Please design the rear cap that keeps water and knocks off a servo motor's encoder. All depths run backward from the shield's stop face.

The shield offers a 52.92 register, 2.3 long, ending at that stop face. Its gasket face is 2.3 forward, with a gasket 1 thick, to be drawn to 0.8. The body is 60 square with corner channels. The shield's screw heads, 5.5 wide, reach 0.7 deep; they stand 27 out and 16.5 to the left of each flat's middle, seen from outside with the shaft up. Yours, M3, stand 16.5 to the right.

Inside sits a 47 mm board, with a socket reaching 15.1 deep. On one flat a cable fitting with a rubber pad needs a flat seat and a 7 mm hole at depth 8.5. Its M2 screws are at depths 1.7 (9 to the right), 1.2 and 15.8 (both 11 to the left).

Total depth up to 22. We make 20,000 a year.

A closed cup with screw pockets, at 20,000 a year, is a plain A380 die casting: drawn from the rim, then bored, drilled and milled.

The 53 mm bore is 1.5 deep and lands on the shield's stop face, so the gasket always ends at 0.8 mm. The room behind it is about 51 mm across and narrows to 49.5 at the floor. The floor is 2 mm thick and its inside lies 16.5 deep, 1.4 mm clear of the socket. The whole cover reaches 18.5.

Pockets in the rim clear the shield's screw heads. Pockets 4.5 mm deep in the back sink the cover's own heads.

The outer wall leans 1.2° for the die, which would squeeze the pad unevenly, so a flat is milled 29.3 mm from the axis. Behind its middle the wall is only about 4.2 mm, less than an M2 hole with its drill point needs. At the screw places it is 5.5 mm or more, so those holes stay blind and dry.

CAD program (FreeCAD, mm):

```python
"""Encoder cover. Origin in the middle of its back, z toward the shield, whose stop face lies at z = 18.5. The elbow is the cable fitting."""

import math
import FreeCAD as App
import Part
from FreeCAD import Vector

FRAME = 60
COVER_H = 20
LOBE_W = 39.4  # the four flats between the corner channels
CHANNEL_AF = 61  # across the floors of opposite channels
LOBE_R = 1.6
CHANNEL_R = 1
SCREW_OUT = 27  # body screws stand in pinwheels: this far out,
SCREW_ASIDE = 16.5  # and this far beside the middle of a flat
M3_CLEAR = 3.4
TAPS = {2: (0.4, 1.6), 2.5: (0.45, 2.05), 3: (0.5, 2.5), 4: (0.7, 3.3)}  # ISO metric: pitch, tap drill
DRILL_POINT = 140
LEAD = 0.4  # lead-in chamfers
STOCK = 0.5  # on the machined faces of die castings
DRAFT_IN = 3
SMALL_TAP, SMALL_DRILL = 3.6, 4.2  # depths of the M2 holes
WALL = 2
REGISTER_D, REGISTER_H = 53, 1.5  # centres the cover and stops it on the shield
COVER_DRAFT = 1.2
COVER_ROOM_D = 51
COVER_EDGE_R = 1
HEAD_NOTCH_W, HEAD_NOTCH_H = 6.4, 3.6  # over the heads of the shield's screws
COVER_NOTCH_H = 4.5  # for its own screws
ELBOW_Z = 10
ELBOW_SEAT, ELBOW_SEAT_Y = 29.3, -11.5  # flat under the elbow, milled from there to the far edge
CABLE_HOLE = 7
ELBOW_EARS = [(6.8, -9), (7.3, 11), (-7.3, 11)]


def tan(degrees):
    return math.tan(math.radians(degrees))


def turned(x, y, degrees):
    c, s = math.cos(math.radians(degrees)), math.sin(math.radians(degrees))
    return x * c - y * s, x * s + y * c


def pinwheel(hand):
    """Four screw places; hand -1 holds the shield, +1 the cover."""
    return [turned(hand * SCREW_ASIDE, -SCREW_OUT, 90 * k) for k in range(4)]


def outline(corners, z):
    """A closed wire through (x, y) corners at height z; a third number rounds that corner."""
    points = [Vector(c[0], c[1], z) for c in corners]
    bends = []  # start, middle and end of each corner
    for i, (x, y, *radius) in enumerate(corners):
        p = points[i]
        if radius:
            r = radius[0]
            back = (points[i - 1] - p).normalize()
            ahead = (points[(i + 1) % len(points)] - p).normalize()
            half = back.getAngle(ahead) / 2
            reach = r / math.tan(half)
            middle = (back + ahead).normalize() * (r / math.sin(half) - r)
            bends.append((p + back * reach, p + middle, p + ahead * reach))
        else:
            bends.append((p, None, p))
    edges = []
    for i, (start, middle, end) in enumerate(bends):
        edges.append(Part.LineSegment(bends[i - 1][2], start).toShape())
        if middle is not None:
            edges.append(Part.Arc(start, middle, end).toShape())
    return Part.Wire(edges)


def body_corners(inset=0.0):
    """The square with four corner channels that housing, shields and cover share."""
    flat, flank = FRAME / 2 - inset, LOBE_W / 2 - inset
    root = (CHANNEL_AF / 2 - inset) * math.sqrt(2) - flank
    lobe_r, channel_r = LOBE_R - inset, CHANNEL_R + inset
    quarter = [(flat, flank, lobe_r), (root, flank, channel_r), (flank, root, channel_r), (flank, flat, lobe_r)]
    return [(*turned(x, y, 90 * k), r) for k in range(4) for x, y, r in quarter]


def screw_notches(hand, width, z, height, taper):
    """Notches about a pinwheel's screws, open to the flat and to the channel, narrowing upward by the taper."""
    r = width / 2
    ends = []
    for h in (0, height):
        g = -h * tan(taper)
        corners = [(-r - g, -2 * r - g), (-r - g, r + g, r - 0.01 + g), (2 * r + g, r + g), (2 * r + g, -2 * r - g)]
        ends.append(outline([(hand * (SCREW_ASIDE + x), y - SCREW_OUT, *round_) for x, y, *round_ in corners], z + h))
    notch = Part.makeLoft(ends, True, True)
    return [notch.rotated(Vector(0, 0, 0), Vector(0, 0, 1), 90 * k) for k in range(4)]


def tap(size, thread, depth, place, direction):
    """A blind tapped hole, as the solids to cut away."""
    core = TAPS[size][1] / 2
    return [
        Part.makeCylinder(size / 2, thread, place, direction),
        Part.makeCylinder(core, depth, place, direction).fuse(
            Part.makeCone(core, 0, core / tan(DRILL_POINT / 2), place + direction * depth, direction)
        ),
    ]


def head_notches():
    """Room in the cover's rim for the heads of the shield's screws."""
    return screw_notches(-1, HEAD_NOTCH_W - 0.2, COVER_H - HEAD_NOTCH_H, HEAD_NOTCH_H + 1, -DRAFT_IN)


def cover_casting():
    """As it leaves the die, parted at its rim."""
    top, room_r = COVER_H + STOCK, COVER_ROOM_D / 2
    back = outline(body_corners(top * tan(COVER_DRAFT)), 0)
    rim = outline(body_corners(), top)
    casting = Part.makeLoft([back, rim], True, True)
    casting = casting.makeFillet(COVER_EDGE_R, [e for e in casting.Edges if e.BoundBox.ZMax < 0.1])

    room = Part.makeCone(room_r - 0.75, room_r + 0.05, top - WALL, Vector(0, 0, WALL))
    room = room.makeFillet(1.5, [e for e in room.Edges if e.BoundBox.ZMax < WALL + 0.1])
    casting = casting.cut(room)

    casting = casting.cut(head_notches())
    return casting.cut(screw_notches(1, HEAD_NOTCH_W + 0.4, -1, COVER_NOTCH_H + 1, DRAFT_IN))


cover = cover_casting()
cover = cover.cut(Part.makeBox(2 * FRAME, 2 * FRAME, 10, Vector(-FRAME, -FRAME, COVER_H)))

register_r = REGISTER_D / 2
cover = cover.cut(Part.makeCylinder(register_r, REGISTER_H, Vector(0, 0, COVER_H - REGISTER_H)))
cover = cover.cut(Part.makeCone(register_r, register_r + LEAD, LEAD, Vector(0, 0, COVER_H - LEAD)))

cover = cover.cut([Part.makeCylinder(M3_CLEAR / 2, COVER_H + 2, Vector(x, y, -1)) for x, y in pinwheel(1)])

# seat, cable hole and screws of the elbow
inward = Vector(1, 0, 0)
cover = cover.cut(Part.makeBox(1, FRAME, 2 * COVER_H, Vector(-ELBOW_SEAT - 1, ELBOW_SEAT_Y, ELBOW_Z - COVER_H)))
cover = cover.cut(Part.makeCylinder(CABLE_HOLE / 2, 6, Vector(-ELBOW_SEAT, 0, ELBOW_Z), inward))
for up, y in ELBOW_EARS:
    cover = cover.cut(tap(2, SMALL_TAP, SMALL_DRILL, Vector(-ELBOW_SEAT, y, ELBOW_Z + up), inward))

result = cover
Part.show(result)
```
